Design the strip that keeps a strapped 1.4 kg battery from sliding on the right half of a drone's roof.

- Datum: the middle of the roof's upper face, x to the left, y to the rear. The strip lies on −x, its sole glued to the roof's anodised aluminium.
- The battery covers x = 0 to −32.5 and y = −47.5 to 92.5; this side takes 17 N in hard manoeuvres.
- Roof edge: x = −19.5 from y = −12 to 21, −21.3 at y = 52, about −17 elsewhere.
- A screw head at (−17.3, 52), 5.7 mm across and 1.65 mm high, must not touch the battery.
- Keep off a recess that reaches x = −9.5 from y = −38 to −5 and narrows to points at (0, −49) and (0, 6); a second one to x = −7 (y = 12 to 49); a tie slot to x = −8.3 (y = 4 to 11); and an opening that widens from x = −5.5 at y = 55 to −11 at y = 66 and ends at y = 99.
- Sun, dust and damp. 1,000 a year.

Grip and weathering point to rubber, and EPDM stands sun and ozone well. The strip is pressed and cured in a shut mould, which forms its outline and its gripping face together.

The sole is 1.5 mm thick, with studs 0.6 mm high. Together they lift the battery to 2.1 mm, over the 1.65 mm screw head. The studs sit in staggered rows 1.7 mm apart. Their flanks lean 25 degrees, so the rubber pulls out of the mould's small pits.

The outline follows what the roof leaves free. It runs from y = −46.5 to 85, follows the roof's edge out to x = −19, and steps in to x = −13.8 beside the screw head. Its inner edge stays outside the recesses, the tie slot and the opening, so the whole sole lies on solid roof.

CAD program (build123d, mm):

```python
"""Right battery pad."""

import functools
from build123d import *

PAD_OUTLINE = [(6, -46), (9, -46.5), (17, -39), (17, -14.5), (19, -11.5), (19, 20.5), (17, 23.5), (17, 46), (13.8, 49), (13.8, 55), (17, 58), (15.8, 85), (11.8, 85), (11.8, 65), (8.5, 57.5),
               (8.5, 50), (11.5, 44), (11.5, 17), (8.7, 13), (8.7, 3), (11.5, -1), (11.5, -38)]
PAD_T, STUD_W, STUD_H, STUD_PITCH, STUD_TAPER = 1.5, 1.3, 0.6, 1.7, 25


def outline(corners, radius=0):
    """A polygon with round corners; a corner's third number is its own radius."""
    corners = [c for k, c in enumerate(corners) if c[:2] != corners[k - 1][:2]]
    if sum(a[0] * b[1] - a[1] * b[0] for a, b in zip(corners, corners[1:] + corners[:1])) < 0:
        corners = corners[::-1]
    with BuildSketch() as shape:
        Polygon(*[c[:2] for c in corners], align=None)
        for x, y, *own in corners:
            if size := own[0] if own else radius:
                fillet(shape.vertices().sort_by_distance((x, y, 0))[0], size)
    return shape.sketch


@functools.cache
def make_battery_pad():
    """A rubber strip with a field of small studs that grip the battery."""
    sole = outline(PAD_OUTLINE, 0.6)
    field = offset(sole, -0.62 * STUD_W).face()
    box = field.bounding_box()
    rows = range(int(box.size.Y / STUD_PITCH) + 1)
    grid = [(box.min.X + 0.1 + STUD_PITCH * (k + row % 2 / 2), box.min.Y + STUD_PITCH * row, 0) for row in rows for k in range(int(box.size.X / STUD_PITCH) + 1)]
    with BuildPart() as stud:
        with BuildSketch():
            Rectangle(STUD_W / 1.2, STUD_W / 1.2, rotation=45)
        extrude(amount=STUD_H, taper=STUD_TAPER)
    with BuildPart() as pad:
        extrude(sole, PAD_T)
        with Locations(*[(x, y, PAD_T) for x, y, z in grid if field.is_inside((x, y, z))]):
            add(stud.part)
    return pad.part


result = mirror(make_battery_pad(), Plane.YZ)
```
